Design the piece that holds the camera of a palm-sized racing quadcopter, looking 15 degrees up, and also carries the sides of its canopy. Take the datum at the craft's centre on the plane of the grommet tops, y to the rear: three 2.4 mm posts with 1.0 mm pilots for 1.2 mm screws stand 0.3 mm proud at (0, -18.03) and (±18.03, 0), duct lips of 18.3 mm radius round (±23, ±23) rise 1.65 mm, and the canopy's 0.3 mm thick tabs have 1.5 mm holes at y = 0, 1.8 mm below, inner faces at x = ±21.4, kept on by rubber rings of 1 mm bore and 0.8 mm cord. The camera, about 3 g, goes in from behind: a 16 x 12.4 mm board centred on the lens axis, its front face 1.4 mm ahead of the datum and 11.2 mm above it, a 17 x 14.9 mm board 5.1 mm further back that reaches 6.2 mm above that axis, or 10.1 mm in a 3.2 mm wide aerial tab at x = -2.8, both 0.8 mm thick, and a 9.7 mm lens rim in front. Two foam pads on the front board's face, 1.4 mm wide, 4 mm high and 2.3 mm thick when free, at x = ±7.3 and 1.7 mm below the lens axis, press the camera back against whatever holds it in. It should survive 2 m falls, and we build 60,000 a year with tools that allow one side slide.

Case and plate are one PA6 moulding, so the lens angle doesn't depend on a joint between them. The mould opens along the case's upright, and the plate lies aslant in it. The one slide draws to the rear and forms the inside.

The case is 18.8 mm wide with 0.8 mm walls. Its 10.2 mm front hole lets the 9.7 mm lens rim through from behind. Ribs grip both boards' edges, and two side arms, freed by slots, snap 0.45 mm over the rear board. Over 5.2 mm of arm that is about 2% strain, which nylon takes.

The 0.9 mm plate narrows between the ducts and sits on the posts in 0.3 mm deep seats. A blend and a 0.8 mm gusset stiffen the foot of the case's front wall. The roof is cut open for the aerial's tab, with a guard 2.6 mm high in front of it and at its sides.

At each side a lug carries a 1.1 mm peg with a 1.45 mm barb, which passes the canopy's hole and keeps the ring squeezed against the tab. The fall is to be tested.

CAD program (CadQuery, mm):

```python
"""Camera mount. The craft's heights (PLATE_Z, PEG_Z, CASE, POSTS) count from 21.4 below the brief's datum."""

import math
import cadquery as cq

DRAFT = 0.6
SLOPE = math.tan(math.radians(DRAFT))
MARK_DEPTH = 0.1
HOLE_PITCH = 25.5  # the usual square of 65 mm flight boards
POST = HOLE_PITCH / math.sqrt(2)
POST_D = 2.4
POST_SPIGOT = 0.3
PCB = 0.8
PLATE_Z, PLATE_T = 21.4, 0.9
PLATE_TOP = PLATE_Z + PLATE_T
NOSE_R, ARM_R, SCREW_HOLE = 2.1, 2.9, 1.45
PLATE_WAIST = ((9.9, -7.2), (13.5, -5.0))
PEG_D, PEG_Z, PEG_END, PEG_SHOULDER_D, PEG_SHOULDER = 1.1, 19.6, 23.8, 2.2, 21.42
PEG_BARB_D, PEG_BARB_X = 1.45, 22.25  # the ring rolls over this barb, which keeps it squeezed against the canopy's tab
LUG_X, LUG_WIDTH, LUG_T = 20.3, 2.6, 0.7
TILT = 15
CASE_Y, CASE_Z = -1.9, 40.2
CASE = cq.Location((0, CASE_Y, CASE_Z), (1, 0, 0), -TILT)  # from the top front edge: y back along the lens, z up the face
LEVEL = CASE.inverse  # the craft's frame, seen from the case
CASE_WIDTH, CASE_DEPTH, CASE_TALL, CASE_WALL, CASE_ROOM, CASE_ROUND = 18.8, 8.1, 21, 0.8, 16, 0.35
ROOM_WIDTH = CASE_WIDTH - 2 * CASE_WALL
LENS_DROP, LENS_HOLE = 7.2, 10.2
WINDOW_X = (-6.3, 1.0, -5.1)  # left and right at the top, left at the lens
SLOT_DROPS, SLOT_WIDTH, SLOT_START = (6.1, 11.7), 1.0, 3.1
HOOK_END, HOOK_BARB, FLOOR_HALF = 9.5, 0.65, 7.3
STOP_DROP, STOP_X, STOP_T, FLOOR_STOP = 3.6, 6.7, 0.7, (5.5, 3.4)  # ribs that stop the image board and guide both boards' edges
ROOF_RIBS, GUIDE_CRUSH, GUIDE_LEAD = ((-6.9, 6), (3.6, CASE_DEPTH), (6.9, CASE_DEPTH)), 0.03, 0.25  # place and length; how tight all guides are, and their lead-in
PIP_AT, PIP_D = (5.7, 4.5), 1.0  # a round mark in the roof
HOOD_X, HOOD_HEIGHT, HOOD_WALL, HOOD_FRONT, HOOD_HALF = -2.6, 2.6, 0.7, 5.6, (3.9, 5.9)
GUSSET_T, GUSSET_HEIGHT, GUSSET_TOE = 0.8, 3.5, -13.8
IMAGE_Y, IMAGE_SIZE = 2.4, (16, 12.4)
VIDEO_Y, VIDEO_WIDTH, VIDEO_DROP = 7.5, 17, (1.0, 15.9)
HOOK_X, HOOK_CATCH = ROOM_WIDTH / 2 + 0.1, VIDEO_Y + PCB
STOP_Y = IMAGE_Y - 0.2  # the camera goes this far in, so that the hooks always latch
POSTS = [(0, -POST), (POST, 0), (-POST, 0)]


def along_lens(y):
    """The plane square to the lens at that depth in the case: x across, y up the face; its normal points forward."""
    return cq.Workplane("XZ", origin=(0, y, 0))


def level_point(x, y, z):
    """A point of the craft, seen from the case."""
    return (LEVEL * cq.Location((x, y, z))).toTuple()[0]


def levelled(body):
    """A body of the craft's frame, seen from the case."""
    return cq.Workplane(obj=body.val().moved(LEVEL))


def case_room(length):
    """The inside of the case, with draft toward its open back."""

    def section(y):
        grow = 2 * SLOPE * (y - CASE_WALL)
        return cq.Sketch().rect(ROOM_WIDTH + grow, CASE_ROOM - CASE_WALL + grow).vertices().fillet(0.2)

    return (
        cq.Workplane("XZ", origin=(0, CASE_WALL, -(CASE_ROOM + CASE_WALL) / 2))
        .placeSketch(section(CASE_WALL), section(length).moved(cq.Location((0, 0, CASE_WALL - length))))
        .loft(ruled=True)
    )


def keyhole():
    """The lens hole and the window above it, through the front wall."""
    depth = CASE_WALL + 0.25
    lens = along_lens(-0.2).moveTo(0, -LENS_DROP).circle(LENS_HOLE / 2).extrude(-depth)
    window = (
        along_lens(-0.2)
        .polyline([(WINDOW_X[0], 0.1), (WINDOW_X[2] + 0.1, -LENS_DROP), (WINDOW_X[1], -LENS_DROP), (WINDOW_X[1], 0.1)])
        .close()
        .extrude(-depth)
    )
    return lens.union(window)


def hood_plan(inset, low, high):
    """The guard round the aerial's foot, or with an inset its inside."""
    narrow, wide = (half - inset for half in HOOD_HALF)
    return (
        cq.Workplane("XY", origin=(HOOD_X, 0, low))
        .polyline([
            (-narrow - inset / 3, HOOD_FRONT + inset), (narrow + inset / 3, HOOD_FRONT + inset), (wide - 0.7, CASE_DEPTH - 0.7), (wide, CASE_DEPTH),
            (-wide, CASE_DEPTH), (0.7 - wide, CASE_DEPTH - 0.7),
        ])
        .close()
        .extrude(high - low)
        .edges("|Z").edges("<Y")
        .fillet(1.6 - inset)
    )


def hook_slots():
    """The round-ended slots that free the hooks; they widen to the rear for draft."""
    half, start, end = SLOT_WIDTH / 2, SLOT_START + SLOT_WIDTH / 2, HOOK_END + 1
    slots = cq.Workplane("YZ")
    for drop in SLOT_DROPS:
        slots = (
            slots.moveTo(start, half - drop)
            .threePointArc((SLOT_START, -drop), (start, -half - drop))
            .lineTo(end, -half - drop - 0.075)
            .lineTo(end, half - drop + 0.075)
            .close()
        )
    return slots.extrude(CASE_WIDTH / 2 + 0.5, both=True)


def hook_blades():
    """The two ways up through the floor by which the mould forms the hooks' catches."""
    tall = CASE_TALL + 2 - SLOT_DROPS[0] - SLOT_WIDTH / 2 + 0.2
    grow = SLOPE * tall
    return (
        cq.Workplane("XY", origin=(0, 0, -CASE_TALL - 2))
        .pushPoints([(side * (FLOOR_HALF + HOOK_X) / 2, (CASE_WALL + HOOK_CATCH) / 2) for side in (1, -1)])
        .rect(HOOK_X - FLOOR_HALF + 2 * grow, HOOK_CATCH - CASE_WALL + 2 * grow)
        .extrude(tall, taper=DRAFT)
    )


def case_front():
    top, bottom = CASE_WIDTH / 2, CASE_WIDTH / 2 + SLOPE * CASE_TALL
    return (
        along_lens(-1)
        .polyline([(-bottom, -CASE_TALL), (bottom, -CASE_TALL), (top, 0), (-top, 0)])
        .close()
        .extrude(-2 * CASE_DEPTH)
    )


def case_outside():
    """The camera case as a solid; it runs on down into the plate."""
    tall, knee = CASE_TALL, SLOT_DROPS[1] + SLOT_WIDTH / 2
    return (
        cq.Workplane("YZ")
        .polyline([
            (0.1, 0), (0.1 - SLOPE * tall, -tall), (CASE_DEPTH + (tall - knee) * math.tan(math.radians(TILT + 1)), -tall), (CASE_DEPTH, -knee),
            (HOOK_END, -knee), (HOOK_END, -SLOT_DROPS[0]), (CASE_DEPTH, -SLOT_DROPS[0]), (CASE_DEPTH, 0),
        ])
        .close()
        .extrude(CASE_WIDTH, both=True)
        .intersect(case_front())
        .edges()
        .filter(lambda e: e.Center().z > 1 - tall and e.Center().y < CASE_DEPTH - 1)
        .fillet(CASE_ROUND)
    )


def board_guides():
    """Ribs on floor, sides and roof. They stop the image board, and grip the edges of both boards so that the camera keeps its tilt."""
    root, behind, lead = CASE_WALL - 0.2, IMAGE_Y + PCB + 0.1, CASE_DEPTH - GUIDE_LEAD
    floor, wall, roof = -CASE_ROOM - 0.2, ROOM_WIDTH / 2 + 0.2, 0.2 - CASE_WALL
    image_side, video_side = IMAGE_SIZE[0] / 2 - GUIDE_CRUSH, VIDEO_WIDTH / 2 - GUIDE_CRUSH
    image_foot, video_foot, head = GUIDE_CRUSH - LENS_DROP - IMAGE_SIZE[1] / 2, GUIDE_CRUSH - VIDEO_DROP[1], -VIDEO_DROP[0] - GUIDE_CRUSH
    floor_rib = (
        cq.Workplane("YZ", origin=(FLOOR_STOP[0], 0, 0))
        .polyline([
            (root, floor), (HOOK_CATCH + GUIDE_LEAD, floor), (HOOK_CATCH - 0.1, video_foot), (VIDEO_Y - 1.7, video_foot), (behind, image_foot), (STOP_Y, image_foot),
            (STOP_Y, floor + FLOOR_STOP[1]), (root, floor + FLOOR_STOP[1]),
        ])
        .close()
        .extrude(STOP_T / 2, both=True)
    )
    side_rib = (
        cq.Workplane("XY", origin=(0, 0, -STOP_DROP))
        .polyline([
            (STOP_X, root), (wall, root), (wall, CASE_DEPTH), (video_side, lead), (video_side, VIDEO_Y - 1.7), (image_side, behind), (image_side, STOP_Y), (STOP_X, STOP_Y),
        ])
        .close()
        .extrude(STOP_T / 2, both=True)
    )
    ribs = floor_rib.union(side_rib).mirror("YZ", union=True)
    for x, length in ROOF_RIBS:
        ribs = ribs.union(
            cq.Workplane("YZ", origin=(x, 0, 0))
            .polyline([(root, head), (length - GUIDE_LEAD, head), (length, roof), (root, roof)])
            .close()
            .extrude(STOP_T / 2, both=True)
        )
    return ribs


def case_shell():
    catch, tip = HOOK_CATCH, HOOK_X - HOOK_BARB
    hooks = (
        cq.Workplane("XY", origin=(0, 0, -SLOT_DROPS[0]))
        .polyline([(HOOK_X + 0.2, catch), (HOOK_X + 0.2, HOOK_END), (HOOK_X, HOOK_END), (tip, catch + 0.25), (tip, catch)])
        .close()
        .extrude(SLOT_DROPS[0] - SLOT_DROPS[1])
        .mirror("YZ", union=True)
    )
    return (
        case_outside()
        .union(hood_plan(0, 0, HOOD_HEIGHT))
        .cut(hood_plan(HOOD_WALL, -2 * CASE_WALL, HOOD_HEIGHT))
        .cut(case_room(2 * CASE_DEPTH))
        .cut(keyhole())
        .union(board_guides())
        .cut(cq.Workplane("XY").moveTo(*PIP_AT).circle(PIP_D / 2).extrude(-MARK_DEPTH))
        .union(hooks)
        .cut(hook_slots())
    )


def case_underside():
    """What is cored out under the case's slanting floor, and the room behind that floor."""
    width = ROOM_WIDTH + 0.3
    notch = width / 2 - FLOOR_HALF + 0.2
    on_edge = (True, False, False)
    under = cq.Workplane("XY", origin=(0, CASE_WALL, -CASE_ROOM - CASE_WALL - 5)).box(width, 2 * CASE_DEPTH, 5, centered=on_edge)
    behind = cq.Workplane("XY", origin=(0, CASE_DEPTH + 0.6, -CASE_ROOM + 1 - 5)).box(width, CASE_DEPTH, 5, centered=on_edge)
    # The ways for the hooks' blades are open to the rear: the floor stands on the front wall, free of the side walls
    ways = (
        cq.Workplane("XY", origin=(0, HOOK_CATCH, -CASE_ROOM - 4))
        .rarray(width - notch, 1, 2, 1)
        .box(notch, CASE_DEPTH, 4, centered=on_edge)
    )
    return under.union(behind).union(ways)


def plate_outline():
    (x0, y0), (x1, y1) = PLATE_WAIST
    nose_x = NOSE_R * math.cos(math.radians(-35))
    nose_y = NOSE_R * math.sin(math.radians(-35)) - POST
    ear_x = POST + ARM_R * math.cos(math.radians(-68))
    ear_y = ARM_R * math.sin(math.radians(-68))
    outline = (
        cq.Workplane("XY")
        .moveTo(-nose_x, nose_y)
        .threePointArc((0, -POST - NOSE_R), (nose_x, nose_y))
        .threePointArc((5.6, -12.9), (x0, y0))
        .lineTo(x1, y1)
        .lineTo(ear_x, ear_y)
        .threePointArc((POST + ARM_R, 0), (POST, ARM_R))
        .lineTo(-POST, ARM_R)
        .threePointArc((-POST - ARM_R, 0), (-ear_x, ear_y))
        .lineTo(-x1, y1)
        .lineTo(-x0, y0)
        .threePointArc((-5.6, -12.9), (-nose_x, nose_y))
        .close()
    )
    return cq.Face.makeFromWires(outline.val())


def peg():
    """The lug and peg for the canopy's left tab, about the peg's axis."""
    tall = (PLATE_TOP - PEG_Z) / math.cos(math.radians(TILT)) - 0.5
    half = LUG_WIDTH / 2
    lug = (
        cq.Workplane("YZ", origin=(LUG_X, 0, 0))
        .moveTo(-half, tall)
        .lineTo(-half, 0)
        .threePointArc((0, -half), (half, 0))
        .lineTo(half, tall)
        .close()
        .extrude(LUG_T)
    )
    shoulder = cq.Workplane("YZ", origin=(LUG_X, 0, 0)).circle(PEG_SHOULDER_D / 2).extrude(PEG_SHOULDER - LUG_X)
    pin = cq.Workplane("YZ", origin=(LUG_X, 0, 0)).circle(PEG_D / 2).extrude(PEG_END - LUG_X)
    barb = cq.Solid.makeCone(PEG_BARB_D / 2, PEG_D / 2 - 0.05, 0.9, cq.Vector(PEG_BARB_X, 0, 0), cq.Vector(1, 0, 0))
    return lug.union(shoulder).union(pin).faces(">X").edges().fillet(0.3).union(cq.Workplane(obj=barb))


def make_camera_mount():
    """In the case's frame, which is the mould's: the plate lies aslant, and its edges and holes follow the draw."""
    foot = CASE_Y - (CASE_Z - PLATE_TOP) * math.tan(math.radians(TILT))
    middle = LEVEL * cq.Location((0, 0, PLATE_Z + PLATE_T / 2))
    # the blend at the foot of the front wall
    blend = (
        cq.Workplane("YZ")
        .moveTo(foot - 0.7, PLATE_TOP)
        .radiusArc((foot + 0.05, PLATE_TOP + 0.55), -0.9)
        .lineTo(foot + 0.3, PLATE_TOP + 0.55)
        .lineTo(foot + 0.2, PLATE_TOP - 0.2)
        .lineTo(foot - 0.7, PLATE_TOP - 0.2)
        .close()
        .extrude(ROOM_WIDTH / 2 + 0.3, both=True)
    )
    gusset = (
        cq.Workplane("YZ")
        .polyline([
            (GUSSET_TOE, PLATE_TOP - 0.1), (foot + 0.2, PLATE_TOP - 0.1),
            (foot + 0.2 + GUSSET_HEIGHT * math.tan(math.radians(TILT)), PLATE_TOP + GUSSET_HEIGHT),
        ])
        .close()
        .extrude(GUSSET_T / 2, both=True)
    )
    below_plate = cq.Workplane("XY", origin=(0, 0, PLATE_Z)).rect(80, 80).extrude(-30)
    mount = case_shell().cut(levelled(below_plate))

    outline = plate_outline().moved(middle)
    rise = PLATE_T / 2 / math.cos(math.radians(TILT))
    upper = cq.Workplane(obj=cq.Solid.extrudeLinear(outline, cq.Vector(0, 0, rise)))
    lower = cq.Workplane(obj=cq.Solid.extrudeLinear(outline, cq.Vector(0, 0, -rise)))

    mount = (
        mount.union(upper.union(lower))
        .cut(case_underside())
        .cut(hook_blades())
        .union(levelled(blend.union(gusset)))
        .union(peg().translate(level_point(0, 0, PEG_Z)))
        .union(peg().mirror("YZ").translate(level_point(0, 0, PEG_Z)))
    )
    for x, y in POSTS:
        hole = (
            cq.Workplane("XY", origin=level_point(x, y, (PLATE_TOP + PLATE_Z + POST_SPIGOT) / 2))
            .circle(SCREW_HOLE / 2)
            .extrude(PLATE_T, both=True)
        )
        # seats on the posts
        seat = cq.Workplane(obj=cq.Solid.makeCone(POST_D / 2 + 0.15, POST_D / 2, POST_SPIGOT, cq.Vector(x, y, PLATE_Z), cq.Vector(0, 0, 1)))
        mount = mount.cut(hole).cut(levelled(seat))
    return mount


result = make_camera_mount()
```
